Under each front motor of a folding quadcopter a leg swings down for landing and lies flat along the arm for the bag. It turns 105 degrees on a 2 mm pin, 10 mm long, whose knurled middle (2.2 mm over its crests) is pressed into a fixed lug.

Measured from the pin's axis and the leg's midplane, the lug reaches from 2.6 mm on one side to 1.6 on the other. An O-ring of 1.2 mm cord lies on the pin beside the 1.6 face. The 2.6 face has two grooves through the axis, 0.7 wide and 0.27 deep with 50-degree flanks, one for each end position.

Folded, the motor pod is 2.5 mm above the axis for the first 9 mm, then the arm is 5 above; a propeller hub lies 3.5 below. Down, the floor is 37 to 39 mm below the axis, and a stop 2.3 mm from the axis takes the thrust of a 10 N landing. Outdoor use; 40,000 a year.

PC-ABS is tough enough for landings and moulds in one piece, parted at the pin's level, with two slides coring the ears.

The leg reaches 39 mm from its pin. Turned 105 degrees it stands 15 degrees past upright, so the aircraft's weight pushes it onto the stop and does not fold it. Two ears 5.2 mm apart straddle the lug and leave 1 mm for the 1.2 mm O-ring. The squeezed ring draws the opposite ear against the lug, where a ridge 0.25 mm high clicks into the grooves. The ears' 2.25 mm holes let the pin's knurl through.

Behind the ears the leg steps up under the arm, from 2.3 to 3.9 mm above the axis, to use the room there. It is an open channel with walls of about 1.4 mm, 10 mm wide at the ears and about 7 at the foot, which keeps it light. A step 0.3 mm deep runs along each side.

The model, in CadQuery:

```python
"""Leg."""

import math
import cadquery as cq

DRAFT = 0.7  # degrees
ARM_BOTTOM = 0.2
LEG_Z = -5.1
LEG_L = 38.7
LEG_W = 10
LEG_R = 2.3
LEG_SEAM, LEG_SEAM_STEP = 1.3, 0.3  # the step along each outer side: how far under the channel's upper edge, and how deep
EAR_HOLE = 2.25
EAR_GAP = 5.2
RIDGE_W = 0.7
RIDGE_H = 0.25
RIDGE_FLANK = 50


def both(half):
    """An outline from its half at +v."""
    return half + [(u, -v) for u, v in reversed(half)]


def ridge_section():
    """Across the detent's ridge, from the leg's pin."""
    crest, half, spread = -EAR_GAP / 2 + RIDGE_H, RIDGE_W / 2, 0.6 / math.tan(math.radians(RIDGE_FLANK))
    return [(-half, crest), (half, crest), (half + spread, crest - 0.6), (-half - spread, crest - 0.6)]


def make_leg():
    """A channel with two ears, folded along -x from its pin."""
    under_arm = ARM_BOTTOM - LEG_Z - 1.4
    side_view = [
        (LEG_R, -LEG_R),
        (LEG_R, LEG_R),
        (-9.5, LEG_R),
        (-11.9, under_arm),
        (-LEG_L, under_arm - 0.3),
        (-LEG_L - 0.3, -LEG_R + 1),
        (-11.5, -LEG_R + 0.6),
        (-9.5, -LEG_R),
    ]
    leg = cq.Workplane("XZ").polyline(side_view).close().extrude(LEG_W, both=True)
    leg = leg.edges("|Y").edges(">X").fillet(LEG_R - 0.05)
    leg = leg.edges("|Y").filter(lambda e: e.Center().x < -LEG_L + 0.1).fillet(0.6)

    plan = both([(-LEG_L - 1, 3.4), (-11.5, LEG_W / 2), (LEG_R + 1, LEG_W / 2)])
    leg = leg.intersect(cq.Workplane("XY").polyline(plan).close().extrude(5, both=True, taper=DRAFT))

    seam = [
        (2.2 - LEG_L, under_arm - 0.3 - LEG_SEAM),
        (-12.4, under_arm - LEG_SEAM),
        (-10, LEG_R - LEG_SEAM),
        (-2, 1.5),
        (LEG_R + 0.5, 1.5),
        (LEG_R + 0.5, 5),
        (2.15 - LEG_L, 5),
    ]
    inner = (
        cq.Workplane("XY")
        .polyline(plan)
        .close()
        .offset2D(-LEG_SEAM_STEP, "intersection")
        .extrude(5, taper=DRAFT)
    )
    leg = leg.cut(cq.Workplane("XZ").polyline(seam).close().extrude(LEG_W, both=True).cut(inner))

    channel = (
        cq.Workplane("XY", origin=(0, 0, LEG_R + 3))
        .polyline(both([(-LEG_L + 1.4, 2.1), (-11.5, LEG_W / 2 - 1.4), (-4.5, LEG_W / 2 - 1.4)]))
        .close()
        .extrude(-(2 * LEG_R + 1), taper=DRAFT)
    )
    leg = leg.cut(channel)

    # the gap between the ears widens both ways from z = 0, and leaves the ridge standing
    gap_l = LEG_R + 1 + 3.2
    spread = 2 * math.tan(math.radians(DRAFT))
    gap = (
        cq.Workplane("XY", origin=(gap_l / 2 - 3.2, 0, -3))
        .rect(gap_l + 3 * spread, EAR_GAP + 3 * spread)
        .workplane(offset=3)
        .rect(gap_l, EAR_GAP)
        .workplane(offset=5)
        .rect(gap_l + 5 * spread, EAR_GAP + 5 * spread)
        .loft(ruled=True)
    )
    ridge = cq.Workplane("XY").polyline(ridge_section()).close().extrude(5, both=True, taper=DRAFT)
    leg = leg.cut(gap.cut(ridge))

    # the pin's hole, with a lead-in at +y
    r, end, lead = EAR_HOLE / 2, LEG_W / 2, 0.25
    bore = (
        cq.Workplane("XY")
        .polyline([(0, -end), (r, -end), (r, end - lead), (r + lead, end), (0, end)])
        .close()
        .revolve(360, (0, 0, 0), (0, 1, 0))
    )
    return leg.cut(bore)


result = make_leg()
```
